This part closes the rod end of a 350 bar cylinder, 90 bore and 110 outside, and guides and seals its 50 rod. The barrel has an M95 × 2 thread, 34 long from its end face, and a 14 oil port centred 65 inside that face which must stay open. An M6 set screw in the barrel, 16 inside the same face, bears on this part's thread and keeps it from unscrewing. It has to house a guide sleeve 56 outside and 40 long, a rod seal 50 × 60 × 8, a wiper 50 × 58 × 5, and an O-ring of 4 mm cord with back-up ring against the bore. If the stroke runs out, the piston strikes it with 223 kN; grit and rain reach its outer face.

I order the features from the oil outward. The first 14 are reduced to 78 across, which leaves an oil gap of 6 round the nose, right under the port. Then comes a land of 89.9 with the O-ring groove, 6.3 wide and 3.2 deep, then the thread. The seal lies before the thread, so the threaded part of the barrel sees no pressure.

27 of thread carry the piston's blow: 223,000/(π × 95 × 27/2) = 55 MPa in shear, easy for C45. A flange of 110 × 12 stops against the barrel, with two 8 mm holes for a pin spanner.

Inside, the sleeve sits next to the oil, then the rod seal, then the wiper. Past the sleeve the bore is 50.4, so the rod runs on the sleeve only. Seats, grooves and thread are turned in one chucking to keep them concentric; the body is zinc plated.

The part in CadQuery (millimetres):

```python
"""Gland. z runs outward from its oil end at z = 0; the barrel's end face lies at z = GLAND_L = 72. BARREL_TO and GLAND_FROM are measured from the cylinder's base eye."""

import math
import cadquery as cq

LEAD_IN = 1
BORE, ROD_D, BARREL_D, FIT = 90, 50, 110, 0.1
BARREL_TO = 458
GLAND_THREAD = 95
RELIEF = 5
GLAND_BORE = ROD_D + 0.4
GLAND_FROM, GLAND_NOSE_D, GLAND_NOSE_L, GLAND_RING_AT, GLAND_THREAD_AT, GLAND_FLANGE = 386, 78, 14, 18, 40, 12
GUIDE_D, GUIDE_L = 56, 40
ROD_SEAL_AT, ROD_SEAL_D, ROD_SEAL_W = 52, 60, 8  # ISO 5597
WIPER_DEPTH = 4
WIPER_W = 5
WIPER_RELIEF = 2.5
WIPER_LAND = 3
SPANNER_D, SPANNER_R, SPANNER_DEPTH = 8, 43, 7
RING_4 = (3.2, 6.3)


def tan(angle):
    return math.tan(math.radians(angle))


GLAND_L = BARREL_TO - GLAND_FROM
GLAND_TOP = GLAND_L + GLAND_FLANGE
WIPER_AT = GLAND_TOP - WIPER_LAND - WIPER_W
GLAND_OUTSIDE = [(GLAND_NOSE_D, 0), (GLAND_NOSE_D, GLAND_NOSE_L), (BORE - FIT - 2 * LEAD_IN, GLAND_NOSE_L), (BORE - FIT, GLAND_NOSE_L + LEAD_IN), (BORE - FIT, GLAND_THREAD_AT), (GLAND_THREAD - 3, GLAND_THREAD_AT), (GLAND_THREAD, GLAND_THREAD_AT + 1.5), (GLAND_THREAD, GLAND_L), (BARREL_D, GLAND_L)]
GLAND_INSIDE = [(GUIDE_D + LEAD_IN, 0), (GUIDE_D, LEAD_IN / 2), (GUIDE_D, GUIDE_L), (GLAND_BORE, GUIDE_L), (GLAND_BORE, GLAND_TOP)]


def turned(*points):
    """A round piece about the z axis, from the (diameter, z) points of its half section."""
    return cq.Workplane("XZ").polyline([(d / 2, z) for d, z in points]).close().revolve(360, (0, 0), (0, 1))


def band(d0, d1, z, width):
    """The room of a groove or a plain ring."""
    return turned((d0, z), (d1, z), (d1, z + width), (d0, z + width))


def drilled(d, depth):
    """The room of a hole from z = 0 downward, ending in the drill's point."""
    return turned((0, 0), (d, 0), (d, -depth), (0, -depth - d / 2 / tan(59)))


gland = turned(*GLAND_OUTSIDE, (BARREL_D, GLAND_TOP - LEAD_IN), (BARREL_D - 2 * LEAD_IN, GLAND_TOP), *reversed(GLAND_INSIDE))
gland = gland.cut(band(BORE - 2 * RING_4[0], BARREL_D, GLAND_RING_AT, RING_4[1]))
gland = gland.cut(band(GLAND_THREAD - 3, BARREL_D, GLAND_L - RELIEF, RELIEF))
for d, z, width in ((ROD_SEAL_D, ROD_SEAL_AT, ROD_SEAL_W), (ROD_D + 2 * WIPER_DEPTH, WIPER_AT, WIPER_W), (ROD_D + 2 * WIPER_RELIEF, WIPER_AT + WIPER_W, WIPER_LAND)):
    gland = gland.cut(band(ROD_D, d, z, width))
for y in (-SPANNER_R, SPANNER_R):
    gland = gland.cut(drilled(SPANNER_D, SPANNER_DEPTH).translate((0, y, GLAND_TOP)))

result = gland
```
